A servo motor's power plug enters through an 18x7 mm window in the housing, and this socket receives it from inside, where a pull on the plug must not draw it out. From the window's centre u runs across and v along the shaft, while w points outward from a plane 23.6 mm off the shaft's axis; six contacts 0.6 mm thick stand at v -1, 2.5 mm apart in u, five of them turning into a circuit board at v 4.5 and the last running back to an earth screw. The plug's nose needs a 15.2x4.4 mm mouth centred at v -0.8, and in it a key 1.4 mm wide and 1 mm high at u -2.5, on the board's side; 200 V asks for 3 mm of creepage, the room is 19.6 mm wide, from v -4.5 to 4.5, inside a wall of 28.3 mm radius about the shaft, and is potted with resin once the socket stands in it, and 100,000 are built yearly.

To hold against a pull, the body is larger than the window: 19 x 8 mm, so it laps the wall by 0.5 mm all round. Its face is bowed to 28.15 mm radius, like the wall that it lies behind.

Glass-filled, flame-retardant PBT is moulded round the six contacts, which fixes their pitch and closes the resin round them. The mould's core forms the mouth, down to a floor at w -1.2, with 2.4 mm of resin behind it for the contacts' bends. A rib 1.4 mm wide and 1 mm high on one long side lets the plug enter one way only.

Neighbouring contacts are 2.5 - 0.6 = 1.9 mm apart, too little for the creepage asked. Grooves 0.8 mm deep between them make 1.9 + 2 × 0.8 = 3.5 mm straight across. Grooves 1 mm wide that stop short of the mouth's long walls would leave only 2.35 mm round their ends on the board's side, and miss the 3 mm there by 0.65 mm. So the grooves are 1.1 mm wide and run across the whole floor, from one long wall of the mouth to the other; along the nearer wall the way is 2 × 1.35 + 1.1 = 3.8 mm. Only the key rib stops one of them, between the contacts brake 2 and W. Beside the rib's round nose that groove narrows to nothing, and in so sharp a corner a gap of up to a third of the clearance, 1.9 / 3 = 0.63 mm, counts as bridged. The way over the nose is then 2 × (0.55 + 0.63) = 2.4 mm, so the 3 mm is still missed there by 0.6 mm. This motor has no brake, so brake 2 must stay unwired, in the plug too; a motor with a brake needs a socket and plug that are keyed elsewhere. Where the tails leave the body they are also 1.9 mm apart, with no groove; there the potting insulates them. The mouth's rim is chamfered by 0.3 mm.

CAD program (FreeCAD, mm):

```python
"""Power socket."""

import math
import FreeCAD as App
import Part
from FreeCAD import Vector

LEAD_IN = 0.3
WINDOW_W = 18
WINDOW_H = 7
MOULD_DRAFT = 0.6
POWER_Y = -23.6  # the plane of the contacts' tails, where w = 0
POWER_W, POWER_H, POWER_R = WINDOW_W + 1, WINDOW_H + 1, 1  # larger than the window, so that no pull draws it out
POWER_FACE_R = 28.15  # its face is bowed like the wall that it lies behind
POWER_FLOOR, POWER_BACK = -1.2, -3.6
POWER_MOUTH_W, POWER_MOUTH_H, POWER_MOUTH_V, POWER_MOUTH_R = 15.2, 4.4, -0.8, 0.8
POWER_PITCH, POWER_ROW = 2.5, -1
POWER_PINS = {name: (k - 2.5) * POWER_PITCH for k, name in enumerate(("brake 1", "brake 2", "W", "U", "V"))}
EARTH_PIN = 2.5 * POWER_PITCH
POWER_KEY_U, POWER_KEY_W, POWER_KEY_H = -POWER_PITCH, 1.4, 1  # a rib in the mouth, so that the plug enters one way only
CREEPAGE_W, CREEPAGE_DEEP = 1.1, 0.8
POWER_BLADE_W, POWER_BLADE_T, POWER_TIP, EARTH_TIP = 1.3, 0.6, 2.9, 3.7  # earth makes first and breaks last; the mouth and its rib centre the plug before it meets a tip
POWER_RISER, POWER_JOG, POWER_TAIL, POWER_TAIL_W = -2.4, 3.7, 7.3, 0.9  # the contact's way round the mouth and through the connection board; it ends clear of the coils
POWER_HIGH = POWER_FACE_R + POWER_Y
LEAN = math.tan(math.radians(MOULD_DRAFT))


def outline(corners, z=0):
    """A closed wire at the level z through corners (x, y) or (x, y, radius)."""
    points = [Vector(c[0], c[1], z) for c in corners]
    edges, ends = [], []
    for k, corner in enumerate(corners):
        p = points[k]
        if len(corner) == 2:
            ends.append((p, p))
            continue
        radius = corner[2]
        back = (points[k - 1] - p).normalize()
        on = (points[(k + 1) % len(points)] - p).normalize()
        half = back.getAngle(on) / 2
        start = p + back * (radius / math.tan(half))
        end = p + on * (radius / math.tan(half))
        middle = p + (back + on).normalize() * (radius / math.sin(half) - radius)
        edges.append(Part.Arc(start, middle, end).toShape())
        ends.append((start, end))
    sides = []
    arcs = iter(edges)
    for k, corner in enumerate(corners):
        if len(corner) == 3:
            sides.append(next(arcs))
        sides.append(Part.LineSegment(ends[k][1], ends[(k + 1) % len(ends)][0]).toShape())
    return Part.Wire(sides)


def section(width, height, radius, v, inset, z):
    """A rounded rectangle around (0, v) at the level z, whose sides are moved in by inset."""
    x, y, r = width / 2 - inset, height / 2 - inset, radius - inset
    return outline([(-x, v - y, r), (x, v - y, r), (x, v + y, r), (-x, v + y, r)], z)


def strip(corners, thickness, u):
    """A flat contact at u, with its outline (v, w) measured from the row of contacts."""
    contact = Part.Face(outline(corners, -thickness / 2)).extrude(Vector(0, 0, thickness))
    contact.Placement = App.Placement(Vector(u, POWER_ROW, 0), App.Rotation(Vector(1, 1, 1), 120))
    return contact


def blade(width, thickness, tail, tip, anchor, u):
    """A flat contact along z, with a pointed tip and two lugs that anchor it in the resin between the levels of anchor."""
    half, lug = width / 2, width / 2 + 0.25
    flank = [(half, -tail), (half, anchor[0]), (lug, anchor[0]), (lug, anchor[1]), (half, anchor[1]), (half, tip - width), (half / 2, tip)]
    return strip([*flank, *[(-x, z) for x, z in reversed(flank)]], thickness, u)


def make_power_contact(u):
    """The blade lies along z. Behind the floor the strip rises, comes forward over the mouth, and rises again into the connection board."""
    half, tail, r = POWER_BLADE_W / 2, POWER_TAIL_W / 2, POWER_BLADE_T / 2
    return strip([(-half, POWER_RISER - tail, r), (POWER_JOG + tail, POWER_RISER - tail, r), (POWER_JOG + tail, -tail, r), (POWER_TAIL - tail, -tail), (POWER_TAIL, -tail / 2),
                  (POWER_TAIL, tail / 2), (POWER_TAIL - tail, tail), (POWER_JOG - tail, tail, r), (POWER_JOG - tail, POWER_RISER + tail, r), (half, POWER_RISER + tail, r),
                  (half, POWER_TIP - POWER_BLADE_W), (half / 2, POWER_TIP), (-half / 2, POWER_TIP), (-half, POWER_TIP - POWER_BLADE_W)], POWER_BLADE_T, u)


def make_earth_contact():
    """The blade lies along z and leaves the socket through its back."""
    return blade(POWER_BLADE_W, POWER_BLADE_T, 1 - POWER_BACK, EARTH_TIP, (POWER_RISER - 0.5, POWER_RISER + 0.5), EARTH_PIN)


def power_socket_blank():
    halves = []
    for level in (POWER_HIGH + 1, POWER_BACK):
        halves.append(Part.makeLoft([section(POWER_W, POWER_H, POWER_R, 0, 0, 0),
                                     section(POWER_W, POWER_H, POWER_R, 0, abs(level) * LEAN, level)], True, True))
    bow = Part.makeCylinder(POWER_FACE_R, 2 * POWER_H)
    bow.Placement = App.Placement(Vector(0, POWER_H, POWER_Y), App.Rotation(Vector(1, 0, 0), 90))
    return halves[0].fuse(halves[1]).common(bow)


def key_section(inset, z):
    """The rib's outline at the level z, open into the wall of the mouth."""
    r = POWER_KEY_W / 2 + inset
    top = POWER_MOUTH_V + POWER_MOUTH_H / 2
    v = top - POWER_KEY_H + POWER_KEY_W / 2
    left, right = Vector(POWER_KEY_U - r, v, z), Vector(POWER_KEY_U + r, v, z)
    far_left, far_right = Vector(POWER_KEY_U - r, top + 1, z), Vector(POWER_KEY_U + r, top + 1, z)
    return Part.Wire([
        Part.Arc(left, Vector(POWER_KEY_U, v - r, z), right).toShape(),
        Part.LineSegment(right, far_right).toShape(),
        Part.LineSegment(far_right, far_left).toShape(),
        Part.LineSegment(far_left, left).toShape(),
    ])


def power_mouth():
    """What the mould's core forms: the mouth with its key, and the grooves between the contacts."""
    levels = [(-LEAN * (z - POWER_HIGH), z) for z in (POWER_HIGH + 1, POWER_FLOOR - CREEPAGE_DEEP)]
    mouth = Part.makeLoft([section(POWER_MOUTH_W, POWER_MOUTH_H, POWER_MOUTH_R, POWER_MOUTH_V, inset, z) for inset, z in levels], True, True)
    # the key runs past both ends of the mouth
    key_levels = [(-LEAN * (z - POWER_HIGH), z) for z in (POWER_HIGH + 2, POWER_FLOOR - CREEPAGE_DEEP - 1)]
    mouth = mouth.cut(Part.makeLoft([key_section(inset, z) for inset, z in key_levels], True, True))

    # the floor, which the grooves cross from wall to wall
    deep = CREEPAGE_DEEP + 0.2
    half = CREEPAGE_W / 2
    profile = [(POWER_W / 2, POWER_FLOOR), (POWER_W / 2, POWER_HIGH + 2), (-POWER_W / 2, POWER_HIGH + 2), (-POWER_W / 2, POWER_FLOOR)]
    for u in POWER_PINS.values():
        middle = u + POWER_PITCH / 2
        profile += [(middle - half, POWER_FLOOR), (middle - half + deep * LEAN, POWER_FLOOR - deep),
                    (middle + half - deep * LEAN, POWER_FLOOR - deep), (middle + half, POWER_FLOOR)]
    points = [Vector(x, -POWER_H, z) for x, z in profile]
    core = Part.Face(Part.makePolygon(points + points[:1])).extrude(Vector(0, 2 * POWER_H, 0))
    return mouth.common(core)


def power_socket_body():
    body = power_socket_blank().cut(power_mouth()).Solids[0]
    front = max((f for f in body.Faces if isinstance(f.Surface, Part.Cylinder)), key=lambda f: f.Area)
    rim = [w for w in front.Wires if not w.isSame(front.OuterWire)][0]
    return body.makeChamfer(LEAD_IN, rim.Edges)


socket = power_socket_body()
for pin in POWER_PINS.values():
    socket = socket.cut(make_power_contact(pin))
socket = socket.cut(make_earth_contact())

result = socket
Part.show(result)
```
